- Job: spreads the load of a heavy robot arm over a concrete floor and ties the arm's four feet together.
- Datum: the centre of its top face.
- On top, one steel pad is welded along each side, 350 × 148 mm, with its centre 452 mm out.
- Underneath, three box sections 90 mm wide and 1,060 mm long are welded on, at 0 and ±470 mm, with four short ties between their ends.
- Eight M24 floor anchors pass through at (±215, ±385) and (±385, ±215) mm, each over a welded sleeve of Ø68.
- Load: 66 kN m of tilt from any side, so up to 37 kN of pull at one anchor.
- Room: 1,250 × 1,250 mm.
- Dry, dusty hall with occasional splashes.
- 120 a year.

The plate must join four pads and eight anchors, and take welds on both faces. S355 welds well, and a flat outline with round holes is a single laser job.

The pads reach 452 + 74 = 526 mm from the centre. A plate 1,110 mm square ends at 555, which leaves 29 mm outside each pad for its weld and stays well inside the room allowed. The corners have a 12 mm radius.

The anchor holes are Ø26, the usual clearance for M24. Their edges lie 27 mm from the nearest pad, so a washer sits flat beside the weld.

At 20 mm thick, an anchor's 37 kN shears the plate round a 44 mm washer at 37,000 / (π × 44 × 20) = 13 MPa. Bending decides: the anchor's centre is 40 mm from the pad, and its pull spreads at 45°. The pad ends only 7 mm past that centre, so 40 + 7 = 47 mm of its edge hold the plate, which bends there at 37,000 × 40 / (47 × 20² / 6) = 472 MPa, without the help of the box sections. S355 of this thickness yields at 345 MPa, so the plate as drawn is too thin. It must be 30 mm thick: that gives 37,000 × 40 / (47 × 30² / 6) = 210 MPa, a factor of 1.64, and raises the arm by 10 mm. The plate has no machined faces: welding would distort them, so accuracy is left to the pads.

The part in CadQuery (millimetres):

```python
"""Floor plate. The origin is the centre of its underside; the brief's datum, on the top face, lies at z = 20."""

import cadquery as cq

SIDES = (-1, 1)


def grid(wide, high):
    return [(u * wide / 2, v * high / 2) for u in SIDES for v in SIDES]


CLEARANCE = {3: 3.4, 4: 4.5, 5: 5.5, 6: 6.6, 8: 9, 10: 11, 12: 13.5, 16: 17.5, 20: 22, 24: 26, 30: 33}  # ISO 273, medium

PLATE, PLATE_THICKNESS = 1110, 20
ANCHORS = grid(430, 770) + grid(770, 430)  # beside the pads

plate = (
    cq.Workplane("XY")
    .box(PLATE, PLATE, PLATE_THICKNESS, centered=(True, True, False))
    .edges("|Z")
    .fillet(12)
    .faces(">Z")
    .workplane(origin=(0, 0, PLATE_THICKNESS))
    .pushPoints(ANCHORS)
    .hole(CLEARANCE[24])
)

result = plate
```
